- Front of a control box, and the operator's panel of a pipe-turning machine.
- Datum: the lid's centre; x right, y up. It covers a 176 x 250 mm frame with a foam seal and a 144 x 218 mm opening. M4 threads lie at x = ±80, y = ±117 and midway along each side.
- Close behind it, an inverter fills x = −69 to 3 and y = −51.5 to 91.5, leaving 3.5 mm.
- It carries: a 22 mm stop button (29.5 mm bezel), a speed control (M8, 25 mm knob), a mains rocker (cut-out 22 x 28.5 mm, bezel 25 x 31), a fuse holder (M12, 15 mm head), a pedal socket (M16, 19 mm plug), a pendant socket (M24, 30 mm flange) and a pressed M4 earth stud.
- Gloved hands, grinding dust. 300 a year.

The inverter leaves a strip on the right and a band at the bottom for anything with depth. All the hand controls go in one column at x = 42: stop button on top at y = 74, then speed at 24, rocker at −16, fuse at −50 and pedal socket at −80. The stop button has 23 mm of free panel below it; the others have 11 mm or more between them. The pendant socket sits below the inverter at x = −48, y = −86.

It is a flat sheet of 1.5 mm DC01, 176 x 250 mm with 3 mm corners. Laser cutting makes every opening in one setting, including the rocker's rectangle, and no tool is needed.

Round holes are 0.2 to 0.3 mm over their threads. The eight edge holes are 4.5 mm for M4. A 4 mm hole at x = 64, y = −36 takes the earth stud, as a lid on a foam seal has no sure contact with the box.

The part in OpenSCAD (millimetres):

```openscad
// Box lid.

$fn = 96;

CLEARANCE_M4 = 4.5;  // ISO 273 hole for an M4 screw
BOX_W = 176;
BOX_H = 250;
BOX_T = 1.5;
FRAME_W = 16;
LID_R = 3;
LID_SCREWS = [for (i = [-1:1], j = [-1:1]) if (i != 0 || j != 0)
    [i * (BOX_W - FRAME_W) / 2, j * (BOX_H - FRAME_W) / 2]];
STUD_HOLE = 4;
POT_HOLE = 8.3;
FUSE_HOLE = 12.3;
SOCKET_HOLE = 16.2;
PENDANT_HOLE = 24.3;
LID_EARTH_AT = [64, -36];
STOP_AT = [42, 74];
POT_AT = [42, 24];
SWITCH_AT = [42, -16];
FUSE_AT = [42, -50];
SOCKET_AT = [42, -80];
PENDANT_AT = [-48, -86];
STOP_HOLE = 22.3;
SWITCH_CUT = [22, 28.5];

module lid() {
    translate([0, 0, -BOX_T])
        linear_extrude(BOX_T)
            difference() {
                offset(r = LID_R)
                    square([BOX_W - 2 * LID_R, BOX_H - 2 * LID_R], center = true);
                for (spot = LID_SCREWS)
                    translate(spot) circle(d = CLEARANCE_M4);
                for (hole = [[STOP_AT, STOP_HOLE], [POT_AT, POT_HOLE], [FUSE_AT, FUSE_HOLE],
                             [SOCKET_AT, SOCKET_HOLE], [PENDANT_AT, PENDANT_HOLE],
                             [LID_EARTH_AT, STUD_HOLE]])
                    translate(hole[0]) circle(d = hole[1]);
                translate(SWITCH_AT) square(SWITCH_CUT, center = true);
            }
}

lid();
```
